The robot's cast iron base is open below, where a drive belt and the cables run. It wants a closure that also carries two cable holders.

Origin: the base's vertical axis at floor level; x forward, z up. The recess for it is 5 mm deep. It is a circle of 108.5 mm radius, joined to a strip 91 mm wide that runs back to x = −250.5, with 10 mm corners. M4 threads in the recess lie on a 103 mm radius at 45°, 135°, 225° and 315°, and at (−232, ±39.5).

The cable holders stand on the inner side and have M4 threads facing down, at (−50, ±18) and (0, ±27). The base stands on a flat steel floor plate, so nothing may reach below z = 0. Button heads are 2.2 mm high. The load is the cables' weight alone. 400 a year.

Height decides the thickness. The recess is 5 mm deep and the screw heads take 2.2 mm, so at most 2.8 mm is left. A 2 mm sheet keeps the heads 0.8 mm off the floor plate, and is enough for a closure that carries only cables.

The outline follows the recess with 0.5 mm of room: a disc of 108 mm radius, and a strip 90 mm wide back to x = −250. One flat piece closes both the round bowl and the belt's tunnel, with no joint between them.

It has ten holes of 4.5 mm. Six hold it to the base. The other four take the cable holders' screws from below, so the holders can be laid over the cables first and screwed down through the shut plate.

The sheet is 5052-H32, laser-cut and painted. There is no bend and no machining.

The model, in build123d:

```python
"""Bottom plate, drawn with its underside on z = 0; in the base it lies 3 mm higher, from z = 3 to 5."""

import math
from dataclasses import dataclass
from build123d import *

UP, DOWN, FRONT, REAR, LEFT, RIGHT = (Vector(v) for v in ((0, 0, 1), (0, 0, -1), (1, 0, 0), (-1, 0, 0), (0, 1, 0), (0, -1, 0)))
SHEET = 2
CLEARANCE = {3: 3.4, 4: 4.5, 5: 5.5, 6: 6.6}
BOTTOM_RECESS, BOTTOM_R, BOTTOM_HALF, BOTTOM_REAR = 5, 108, 45, -250


def moved(points, way, by):
    return [Vector(p) + way * by for p in points]


def polar(r, angle):
    return r * math.cos(math.radians(angle)), r * math.sin(math.radians(angle))


def contour(circles, grow=0):
    """The face inside a string drawn anticlockwise round circles (x, y, r); a negative r is a hollow."""
    circles = [(x, y, r + grow) for x, y, r in circles]
    following = circles[1:] + circles[:1]
    headings = [math.atan2(b[1] - a[1], b[0] - a[0]) + math.asin((a[2] - b[2]) / math.dist(a[:2], b[:2])) for a, b in zip(circles, following)]
    touch = lambda c, t: Vector(c[0] + c[2] * math.sin(t), c[1] - c[2] * math.cos(t))
    edges = []
    for k, (here, there) in enumerate(zip(circles, following)):
        come, go = headings[k - 1], headings[k]
        if here[2]:
            turn = (go - come) % math.tau if here[2] > 0 else -((come - go) % math.tau)
            edges.append(Edge.make_three_point_arc(touch(here, come), touch(here, come + turn / 2), touch(here, go)))
        edges.append(Edge.make_line(touch(here, go), touch(there, go)))
    return Face(Wire(edges))


def rounded(points):
    """The face inside an anticlockwise polygon whose corners (x, y, r) are rounded."""
    circles = []
    for before, here, after in zip(points[-1:] + points[:-1], points, points[1:] + points[:1]):
        r, corner = (here[2] if len(here) > 2 else 0), Vector(here[:2])
        a, b = (Vector(before[:2]) - corner).normalized(), (Vector(after[:2]) - corner).normalized()
        centre = corner + (a + b) * (r / abs(a.cross(b).Z)) if r else corner
        circles.append((centre.X, centre.Y, r if b.cross(a).Z > 0 else -r))
    return contour(circles)


def oblong(x0, x1, y0, y1, r=0):
    return rounded([(x0, y0, r), (x1, y0, r), (x1, y1, r), (x0, y1, r)])


def disc(r, x=0, y=0):
    return Pos(x, y) * Face(Wire.make_circle(r))


def machine(features):
    """Cuts the features from the part being built."""
    add([shape for feature in features for shape in feature.shapes()], mode=Mode.SUBTRACT)


BOTTOM_SCREWS = [Vector(*polar(103, a), BOTTOM_RECESS) for a in (45, 135, 225, 315)] + [Vector(-232, y, BOTTOM_RECESS) for y in (-39.5, 39.5)]
SADDLE_X = -50
SADDLE_HOLES = (-18, 18)
GUARD_SCREWS = [Vector(0, y, 0) for y in (-27, 27)]


@dataclass
class Plate:
    outline: Face
    thick: float
    holes: list = ()  # (x, y, d), or with the slot's travel (dx, dy) after them
    work: list = ()

    def blank(self):
        openings = [contour([(x - s[0], y - s[1], d / 2), (x + s[0], y + s[1], d / 2)]) if s else disc(d / 2, x, y) for x, y, d, *s in self.holes]
        return self.outline.cut(*openings).face() if openings else self.outline


SADDLE_SCREWS = [Vector(SADDLE_X, y, BOTTOM_RECESS) for y in SADDLE_HOLES] + moved(GUARD_SCREWS, UP, BOTTOM_RECESS)
BOTTOM_PLATE = Plate((disc(BOTTOM_R) + oblong(BOTTOM_REAR, 0, -BOTTOM_HALF, BOTTOM_HALF, 10)).face(), SHEET, [(p.X, p.Y, CLEARANCE[4]) for p in BOTTOM_SCREWS + SADDLE_SCREWS])
sizes = BOTTOM_PLATE

with BuildPart() as piece:
    extrude(sizes.blank(), sizes.thick, dir=UP)
    if sizes.work:
        machine(sizes.work)

result = piece.part
```
